Design the intermediate shaft of a two-stage gearbox. It takes torque from a bevel wheel and passes it to a helical wheel at 4.67 : 1. Positions run along the shaft from the gearbox's middle plane.

- Helical wheel: 56 teeth, normal module 1.25, 20° pressure angle, 20° left-hand helix, profile shift −0.4, rim from −5 to 10.5 mm, centre distance 45.23 mm.
- Bevel wheel: bore 13 mm, from −26 to −9.5 mm, with a 5 × 5 × 12 mm key centred at −17.75 mm.
- Two ball bearings 6301 (12 × 37 × 12 mm), at −39 to −27 mm and 12 to 24 mm.
- A 1 mm washer lies inside each bearing.
- Torque 17 N m peak, 1,674 rpm, both directions, in oil.
- Tooth flanks cannot be ground.
- 3,000 a year.

Ratio and centre distance give a 12-tooth pinion. That is too small to bore for a shaft, so teeth and shaft are one piece of 16MnCr5: turned, hobbed, case-hardened, and ground on the seats only.

Twelve teeth would be undercut, so I shift the profile by +0.4, matching the wheel's −0.4. The root is then 13.8 mm across. The bevel wheel's seat is 13.03 mm, just below that, so the hob runs out without touching it. The tooth ends form the shoulder that the bevel wheel is pressed against, with 0.03 mm of interference.

The seat stops 0.2 mm short of the hub's end, so the washer clamps the wheel and not the shaft's step. Both bearing seats are 12.01 mm.

The keyway is 3 mm deep. Even a 10 mm core would see only 16 × 17,000 / (π × 10³) = 87 MPa in torsion.

CAD program (CadQuery, mm):

```python
"""Pinion shaft."""

import math
import cadquery as cq

BEARING_FIT = 0.01
PRESS = 0.03
LEAD_IN = 0.5
BEARINGS = {"6301": (12, 37, 12), "6203": (17, 40, 12), "6204": (20, 47, 14), "32005": (25, 47, 15)}
KEYS = {5: (5, 3, 2.3), 6: (6, 3.5, 2.8), 8: (7, 4, 3.3)}  # DIN 6885: height, depth in the shaft, depth in the hub
PRESSURE_ANGLE = 20
HELICAL_MODULE, HELIX, HELICAL_SHIFT, HELICAL_BACKLASH = 1.25, 20, 0.4, 0.06
HELICAL_PINION_TEETH = 12
LAY_BOSS_FACE = 12
LAY_TEETH, LAY_SEAT_D, LAY_KEY = (-9.5, 11), 13, (5, 12)
LAY_FAR_BEARING = -39
BEVEL_HUB_END = 26


def polar(r, degrees):
    return r * math.cos(math.radians(degrees)), r * math.sin(math.radians(degrees))


def slope(degrees):
    return math.tan(math.radians(degrees))


def chamfered(points):
    """An outline of (r, z) or (r, z, chamfer), with the chamfers worked in."""
    out = []
    for k, (r, z, *size) in enumerate(points):
        for near in (points[k - 1], points[(k + 1) % len(points)]) if size else ():
            share = size[0] / math.dist((r, z), near[:2])
            out.append((r + (near[0] - r) * share, z + (near[1] - z) * share))
        if not size:
            out.append((r, z))
    return out


def shaft_keyway(shaft_d, key, z):
    """A closed DIN 6885 keyway on the +X side of a shaft along Z."""
    return (
        cq.Workplane("YZ", origin=(shaft_d / 2 - KEYS[key[0]][1], 0, 0))
        .center(0, z)
        .slot2D(key[1], key[0], 90)
        .extrude(key[0])
    )


def pitch_radius(module, teeth, helix=0):
    return module * teeth / 2 / math.cos(math.radians(helix))


def tip_radius(module, teeth, helix=0, shift=0):
    return pitch_radius(module, teeth, helix) + module * (1 + shift)


def twist(module, teeth, helix):
    """Degrees that a helical tooth turns in a millimetre."""
    return math.degrees(slope(helix) / pitch_radius(module, teeth, helix))


def tooth_gaps(module, teeth, z0, z1, helix, shift=0, backlash=0):
    """The gaps of a helical involute gear; one of them lies on +X halfway up."""
    r = pitch_radius(module, teeth, helix)
    angle = math.atan(slope(PRESSURE_ANGLE) / math.cos(math.radians(helix)))
    base, root, tip = r * math.cos(angle), r - module * (1.25 - shift), r + module * (1.2 + shift)

    def involute(radius):
        a = math.acos(min(base / radius, 1))
        return math.tan(a) - a

    half = (math.pi / 2 - 2 * shift * slope(PRESSURE_ANGLE)) / teeth + backlash / 2 / r - involute(r)
    start = root + 0.2 * module
    radii = [start + (tip - start) * k / 6 for k in range(7)]
    flank = [polar(radius, math.degrees(half + involute(radius))) for radius in radii]
    other = [(x, -y) for x, y in reversed(flank)]
    length = z1 - z0 + 2
    turn = twist(module, teeth, helix) * length
    gap = (
        cq.Workplane("XY", origin=(0, 0, z0 - 1))
        .transformed(rotate=(0, 0, -turn / 2))
        .moveTo(*flank[0])
        .spline(flank[1:], includeCurrent=True)
        .lineTo(flank[-1][0] + 1, flank[-1][1])
        .lineTo(other[0][0] + 1, other[0][1])
        .lineTo(*other[0])
        .spline(other[1:], includeCurrent=True)
        .threePointArc((root, 0), flank[0])
        .close()
        .twistExtrude(length, turn)
    )
    return gap.newObject(
        [gap.val().moved(cq.Location((0, 0, 0), (0, 0, 1), k * 360 / teeth)) for k in range(teeth)]
    )


def seat_r(bearing):
    return (BEARINGS[bearing][0] + BEARING_FIT) / 2


LAY_TIP = tip_radius(HELICAL_MODULE, HELICAL_PINION_TEETH, HELIX, HELICAL_SHIFT)
LAY_END = LAY_BOSS_FACE + BEARINGS["6301"][2]
PINION_SHAFT = [
    (seat_r("6301"), LAY_FAR_BEARING, LEAD_IN),
    (seat_r("6301"), 0.2 - BEVEL_HUB_END),
    ((LAY_SEAT_D + PRESS) / 2, 0.2 - BEVEL_HUB_END, 0.3),
    ((LAY_SEAT_D + PRESS) / 2, LAY_TEETH[0]),
    (LAY_TIP, LAY_TEETH[0], LEAD_IN),
    (LAY_TIP, LAY_TEETH[1], LEAD_IN),
    (seat_r("6301"), LAY_TEETH[1]),
    (seat_r("6301"), LAY_END, LEAD_IN),
]
LAY_KEY_AT = (LAY_TEETH[0] - BEVEL_HUB_END) / 2

result = (
    cq.Workplane("XZ")
    .polyline(chamfered([(0, LAY_FAR_BEARING), *PINION_SHAFT, (0, LAY_END)]))
    .close()
    .revolve(360, (0, 0, 0), (0, 1, 0))
    .cut(tooth_gaps(HELICAL_MODULE, HELICAL_PINION_TEETH, *LAY_TEETH, HELIX, HELICAL_SHIFT, HELICAL_BACKLASH))
    .cut(shaft_keyway(LAY_SEAT_D, LAY_KEY, LAY_KEY_AT))
)
```
